This is the body of a wall box for air valves: back, sides and front rim. Roof and floor are separate sheets, 1.5 mm thick, welded to its ends. Finished, the box is 300 wide, 420 high and 220 mm deep.

All patterns are centred on the back, width first:
- M6 screws to the carrier behind: 250 x 362 mm;
- M6 screws for a valve plate, which stands 10 mm off the back: 230 x 310 mm. The plate is 250 x 340 mm and goes in through the front;
- M5 screws for the front cover: 278 x 340 mm. The cover is taken off for every adjustment.

Valves and plate weigh about 5 kg. The box hangs in a machine shop with metal dust, and is coated. 120 a year.

Back, two sides and front lips come from one DC01 sheet, 1.52 mm thick, cut by laser and folded. Only the end sheets are left to weld, and no seam runs down the box. The shell is 417 mm high, so that roof and floor bring it to 420.

The lips are 20 mm wide. They stiffen the front edge and carry the cover, and still leave an opening of 260 mm for the 250 mm valve plate. They have to be folded before the sides, while the press can still reach them.

The sheet is too thin to hold a thread that is used often. The lips therefore have 6.4 mm holes for pressed-in M5 nuts. The back has eight 6.6 mm clearance holes. The four for the carrier lie above and below the valve plate, so the box can be taken down with its valves in place.

The model, in FreeCAD:

```python
"""Box shell, drawn lying on its back: x across, y up the hung box, z toward its front; the origin is amid the back's outer face."""

import FreeCAD as App
import Part
from FreeCAD import Vector

T2 = 1.52
CLEAR = {4: 4.5, 5: 5.5, 6: 6.6, 8: 9, 10: 11, 12: 13.5, 16: 17.5}  # ISO 273 medium
BOX_W = 300
BOX_H = 420
BOX_D = 220
BOX_LIP = 20
BOX_SCREWS = (250, 362)
COVER_SCREWS, CLINCH_HOLE = (278, 340), 6.4
VALVE_PLATE_SCREWS = (230, 310)


def corners(across, along):
    return [(i * across / 2, j * along / 2) for j in (-1, 1) for i in (-1, 1)]


def rounded_bar(width, length, tall, radius, z=0):
    """Bar along y, centred on x and y, with its four long edges rounded."""
    bar = Part.makeBox(width, length, tall, Vector(-width / 2, -length / 2, z))
    long_edges = [e for e in bar.Edges if e.BoundBox.YLength > length / 2]
    return bar.makeFillet(radius, long_edges)


def channel(width, depth, t, lip, length):
    """Folded sheet along y, its section on the x axis, open upward; the inside radius is one thickness."""
    outside = rounded_bar(width, length, depth, 2 * t)
    inside = rounded_bar(width - 2 * t, length, depth - 2 * t, t, t)
    mouth = Part.makeBox(width - 2 * lip, length, depth,
                         Vector(-width / 2 + lip, -length / 2, depth - 2 * t))
    return outside.cut(inside).cut(mouth)


shell = channel(BOX_W, BOX_D, T2, BOX_LIP, BOX_H - 2 * T2)
holes = [Part.makeCylinder(CLEAR[6] / 2, T2, Vector(x, y, 0))
         for x, y in corners(*BOX_SCREWS) + corners(*VALVE_PLATE_SCREWS)]
holes += [Part.makeCylinder(CLINCH_HOLE / 2, T2, Vector(x, y, BOX_D - T2))
          for x, y in corners(*COVER_SCREWS)]

result = shell.cut(Part.makeCompound(holes))
Part.show(result)
```
